Two battery leads, each 6.3 mm thick, rise past each end of a connector panel in a drone and must be held side by side there, so that vibration cannot rub them on the hatch's edge above. Measured from the M4 button-head screw near the panel's end (head 7.6 mm across), the panel stops 7 mm outboard, and the leads stand upright 14 mm outboard, 9 and 17 mm to the rear. The leads are pressed in and pulled out by hand from outboard at a repair; the panel's other end is a mirror image, and 400 pieces are needed a year.

The leads have to snap in, so the piece needs springy jaws. PA12 gives them and cannot cut the insulation. At 400 a year sintering needs no tool.

Each seat is 6.3 mm across with a 5.3 mm throat, so a soft lead squeezes by 1 mm on its way in and then stays. The outer jaws are 1.4 mm thick, and 1.7 mm is left between the seats.

A ring fits round the screw's head with 0.2 mm to spare and places the clip. The screw does not clamp it, so the joint under the head stays metal to metal; glue on the panel holds the clip down. The body bridges the 7 mm from the panel's end to the leads.

It is a flat shape, 3 mm thick and the same from both faces. Turned over, it fits the other end, so there is only one piece to stock.

The part in FreeCAD (millimetres):

```python
"""Lead clip. As it lies on the panel's right end, round the head of the M4 screw at x = 75, y = -123; the left one is turned over. x runs outboard and y to the rear from the drone's middle, and z = 0 is halfway through the clip's thickness. The leads are pressed in from outboard."""

import FreeCAD as App
import Part
from FreeCAD import Vector

BOND = 0.2
ARCH_Y = 110
HOLDER_X = 66
HOLDER_SCREWS = (18, 26)
PACK_LEAD, CLIP_SEATS, CLIP_T, CLIP_JAW, CLIP_THROAT = 6.3, [(89, -106), (89, -114)], 3, 1.4, 5.3  # a clip on each end of the panel holds a lower pack's leads off the hatch
PILLARS = [(side * (HOLDER_X + HOLDER_SCREWS[0] / 2), -ARCH_Y - HOLDER_SCREWS[1] / 2) for side in (1, -1)]  # the M4 screws near the panel's right and left ends
BUTTON_HEADS = {2.5: (4.7, 1.4, 1.5), 3: (5.7, 1.65, 2), 4: (7.6, 2.2, 2.5)}  # ISO 7380: head, height, key

(x, near), (_, far), head = *CLIP_SEATS, BUTTON_HEADS[4][0] / 2 + BOND
length = x + PACK_LEAD / 2 - PILLARS[0][0] + head + CLIP_JAW
width = near - far + PACK_LEAD + 2 * CLIP_JAW
clip = Part.makeBox(length, width, CLIP_T, Vector(x + PACK_LEAD / 2 - length, (near + far - width) / 2, -CLIP_T / 2))
clip = clip.makeFillet(CLIP_JAW / 2, [e for e in clip.Edges if e.BoundBox.ZLength > CLIP_T / 2])

screw = Vector(*PILLARS[0], -CLIP_T / 2)
ring = Part.makeCylinder(head + CLIP_JAW, CLIP_T, screw)
ring.rotate(screw, Vector(0, 0, 1), 90)  # the seam goes inside the plate
clip = clip.fuse(ring).removeSplitter()
clip = clip.cut(Part.makeCylinder(head, CLIP_T, screw))

for seat_x, seat_y in CLIP_SEATS:
    clip = clip.cut(Part.makeBox(PACK_LEAD, CLIP_THROAT, CLIP_T, Vector(seat_x, seat_y - CLIP_THROAT / 2, -CLIP_T / 2)))
    clip = clip.cut(Part.makeCylinder(PACK_LEAD / 2, CLIP_T, Vector(seat_x, seat_y, -CLIP_T / 2)))

result = clip.removeSplitter()
Part.show(result)
```
